This plate joins the cast housing of a turning drive to a welded lifting carriage, 80 a year. With the turning axis and the housing's flat seat, 360 mm across, as datums, the housing offers M12 threads on a 322 mm circle at 11.25 degree steps from the horizontal, three left out at top and three at bottom, and 10 mm dowels 140 mm to each side; two upright carriage plates, 12 mm thick and 50 mm apart inside, are welded on behind; and, seen from behind, a cable lug that is kept from turning reaches 38 mm straight down from the axis, a grease nipple sits 108 mm to the right, and an M12x1 sensor screws in at 140 mm radius, 208 degrees anticlockwise from the right. It carries 6.2 kN downward, a 1.26 kN m tilting moment and 1 kN m of torque.

Welding two plates across the back of a disc will warp it, and the drive needs a flat seat. So the disc is laser-cut from S235 with 3 mm to spare and faced to 12 mm after welding. The precise holes are drilled then too.

It is 356 mm across, and so ends 2 mm inside the seat's edge. The 26 screw holes follow the housing, thirteen each side, so their heads clear the weld fillets. The highest screws are 149 mm above the axis, and the tilting moment pulls each by about 1,260,000 × 149 / 263,000 = 710 N, little for an M12.

One dowel gets a round hole and the other a slot that points at it, so the spacing need not match exactly. The drive goes on with its cable lug fitted, and a 90 mm eye lets the lug through with 6 mm to spare. The lug must point down, for the carriage plates cross the eye 25 mm to each side of the axis. An 18 mm hole lets a grease gun reach the nipple, and the 12 mm thickness gives the sensor's fine thread a firm hold.

The part in build123d (millimetres):

```python
"""Mount plate. Faced on z = 0 after welding."""

import math
from build123d import *

PLATE = 12  # thickness of this plate, once faced, and of the carriage's side plates
PIN_PLAY, PIN_SLOT = 0.03, 12  # each pair of dowels enters a round hole and a slot that points at it, both so much over size
SWITCH_D = 12
CHEEK_Y = 25  # inner face of each side plate
CHEEK_OUT = CHEEK_Y + PLATE
PIN_D = 10
INDEX_PCD = 280
INDEX_ANGLE = 208
MOUNT_D = 356
MOUNT_PCD = 322
MOUNT_HOLES = 32
MOUNT_EYE = 90
MOUNT_PIN_R = 140
INNER_PCD = 216
RACE_EYE = 18
CLEAR = {3: 3.4, 4: 4.5, 5: 5.5, 6: 6.6, 8: 9, 10: 11, 12: 13.5}
HEAD = {3: 5.5, 4: 7, 5: 8.5, 6: 10, 8: 13, 10: 16, 12: 18}
POINT = 140


def bends(points, closed=True):
    """For each corner (point, radius): where its arc starts, passes and ends."""
    out = []
    for k, (p, r) in enumerate(points):
        if not r or not closed and k in (0, len(points) - 1):
            out.append((p, None, p))
            continue
        a, b = (points[k - 1][0] - p).normalized(), (points[(k + 1) % len(points)][0] - p).normalized()
        half = math.acos(max(-1, min(1, a.dot(b)))) / 2
        out.append((p + a * (r / math.tan(half)), p + (a + b).normalized() * (r / math.sin(half) - r), p + b * (r / math.tan(half))))
    return out


def outline(points):
    """A face inside corners (x, y) or (x, y, radius)."""
    corners, edges = bends([(Vector(p[0], p[1]), p[2] if len(p) > 2 else 0) for p in points]), []
    for (a, mid, b), (c, _, _) in zip(corners, corners[1:] + corners[:1]):
        if mid is not None:
            edges.append(Edge.make_three_point_arc(a, mid, b))
        if (c - b).length > 1e-6:
            edges.append(Edge.make_line(b, c))
    face = Face(Wire(edges))
    return face if face.normal_at().Z > 0 else -face


def block(xs, ys, zs, mode=Mode.ADD, at=Location(), r=0):
    """A box between the limits, its upright edges rounded."""
    face = outline([(xs[0], ys[0], r), (xs[1], ys[0], r), (xs[1], ys[1], r), (xs[0], ys[1], r)])
    add(at * Solid.extrude(Pos(0, 0, zs[0]) * face, (0, 0, zs[1] - zs[0])), mode=mode)


def both(v):
    return (-v, v)


def circle(pcd, count, first=0):
    return [(pcd / 2 * math.cos(a := math.radians(first + 360 * k / count)), pcd / 2 * math.sin(a)) for k in range(count)]


def up(points, z):
    return [Pos(x, y, z) for x, y in points]


def cut(places, points):
    tool = Solid.revolve(Plane.XZ * outline(points), 360, Axis.Z)
    add([p * tool for p in places], mode=Mode.SUBTRACT)


def holes(places, d, depth):
    cut(places, [(0, 0), (d / 2, 0), (d / 2, -depth), (0, -depth)])


def point_of(d, angle=POINT):
    return d / 2 / math.tan(math.radians(angle / 2))


def dowel_seats(pins, z, depth, blind=False):
    """A round hole for the first dowel, and for the second a slot that points at it."""
    r, (x, y) = (PIN_D + PIN_PLAY) / 2, pins[1]
    cut(up(pins[:1], z), [(0, 0), (r, 0), (r, -depth), (0, -depth - blind * point_of(PIN_D))])
    block(both(PIN_SLOT / 2), both(r), (-depth, 0), Mode.SUBTRACT, Pos(x, y, z) * Rot(0, 0, math.degrees(math.atan2(y, x))), r)


MOUNT_WELD = 7  # leg of the fillets at the side plates
MOUNT_BOLTS = [p for p in circle(MOUNT_PCD, MOUNT_HOLES) if abs(p[0]) > CHEEK_OUT + MOUNT_WELD + HEAD[12] / 2]
RACE_NIPPLE = [(INNER_PCD / 2, 0)]
MOUNT_PINS, INDEX_AT = [(x, 0) for x in both(MOUNT_PIN_R)], circle(INDEX_PCD, 1, INDEX_ANGLE)

with BuildPart() as part:
    with BuildSketch():
        Circle(MOUNT_D / 2)
        Circle(MOUNT_EYE / 2, mode=Mode.SUBTRACT)
    extrude(amount=PLATE)
    holes(up(MOUNT_BOLTS, PLATE), CLEAR[12], PLATE)
    dowel_seats(MOUNT_PINS, PLATE, PLATE)
    holes(up(INDEX_AT, PLATE), SWITCH_D, PLATE)
    holes(up(RACE_NIPPLE, PLATE), RACE_EYE, PLATE)

result = part.part
```
